Three leads pass from a fixed circuit board into a tube that turns under it in a robot joint. Something must hold them so that twist and pull never reach their plugs. Datum: the board's underside, on the tube's axis.

- Board: 1.6 mm thick, with an oblong hole of 18 x 15 mm.
- Tube: 14 mm bore, starts 1.3 mm below the board and turns up to 170 degrees each way.
- Leads: two of 2.6 mm at y = ±3 mm and one of 1.6 mm at x = 3 mm. The thick ones leave their plug 3 mm above the board and must turn down into the tube.
- The leads may be bonded in.
- The leads' far end is gripped in the tube about 136 mm below the board.
- Warm, closed joint housing.
- 900 a year.

The board's hole is oblong, and I use that: a head of the same shape, 0.2 mm oversize, presses in and cannot turn. It needs a soft material that bonds to leads with silicone glue and stands warmth, so the bush is moulded in silicone.

A rim 1 mm wide and 0.7 mm high rests on the board and takes the pull toward the tube. Below, a 13 mm stem hangs 12 mm down, with 0.5 mm of air all round in the turning bore. It also keeps the leads off the tube's edge.

The top opens as a funnel, 18 x 13 mm at the rim, so the thick leads can finish their bend before they are gripped. Under it, three holes of the leads' own diameters hold them over about 8.5 mm. All twist then happens in the free length below.

The part in FreeCAD (millimetres):

```python
"""Large lead bush. The board's underside is at z = 70, on the tube's axis; the tube lies below it."""

import FreeCAD as App
import Part
from FreeCAD import Vector

PLUG_PITCH, PLUG_HEIGHT = 6, 6
SIGNAL_WIRE = 1.6
tube = (18, 14)
board_hole, board_z = (18, 15), 70
wire, signal_lane = 2.6, 3
BUSH_STEM, BUSH_RIM, BUSH_PLAY, BUSH_PRESS = 12, (1, 0.7), 1, 0.2      # the leads' bush: its reach under the board, its rim's width and height, its play in the tube, its grip in the board
BOARD_T = 1.6


def slot(width, height, z):
    """The outline of a slot along X, by its overall size."""
    r = height / 2
    x = width / 2 - r
    a, b, c, d = Vector(-x, -r, z), Vector(x, -r, z), Vector(x, r, z), Vector(-x, r, z)
    return Part.Wire([
        Part.LineSegment(a, b).toShape(),
        Part.Arc(b, Vector(x + r, 0, z), c).toShape(),
        Part.LineSegment(c, d).toShape(),
        Part.Arc(d, Vector(-x - r, 0, z), a).toShape(),
    ])


def chamfer_bottom(shape, z, size):
    """Chamfers the edges that lie at height z."""
    return shape.makeChamfer(size, [e for e in shape.Edges if abs(e.CenterOfMass.z - z) < 0.001])


def lead_holes():
    """Place and diameter of the three leads in a cable tube."""
    return [((0, side * PLUG_PITCH / 2), wire) for side in (1, -1)] + [((signal_lane, 0), SIGNAL_WIRE)]


def lead_bush_skin():
    """An oblong head that can't turn in the board, a rim that takes the pull, and a stem that hangs free in the turning tube."""
    top, (wide, high) = board_z + BOARD_T, BUSH_RIM
    rim = Part.Face(slot(board_hole[0] + 2 * wide, board_hole[1] + 2 * wide, top)).extrude(Vector(0, 0, high))

    low = board_z - 0.6
    head = Part.Face(slot(board_hole[0] + BUSH_PRESS, board_hole[1] + BUSH_PRESS, low)).extrude(Vector(0, 0, top - low))
    head = chamfer_bottom(head, low, 0.4)

    end = board_z - BUSH_STEM
    stem = Part.makeCylinder((tube[1] - BUSH_PLAY) / 2, BUSH_STEM, Vector(0, 0, end))
    stem = chamfer_bottom(stem, end, 0.3)
    return rim.fuse(head).fuse(stem).removeSplitter()


top, throat = board_z + BOARD_T, tube[1] - BUSH_PLAY - 1.6
floor = top + PLUG_HEIGHT / 2 - 3.1 * wire                      # where the leads have come round their bend

funnel = Part.makeLoft([
    slot(throat, throat - 0.2, floor),
    slot(throat + 0.2, throat, board_z),
    slot(board_hole[0], board_hole[1] - 2, top + BUSH_RIM[1]),
], True, True)
bush = lead_bush_skin().cut(funnel)

for (x, y), d in lead_holes():
    bush = bush.cut(Part.makeCylinder(d / 2, BUSH_STEM + 0.5, Vector(x, y, floor - BUSH_STEM)))

result = bush
Part.show(result)
```
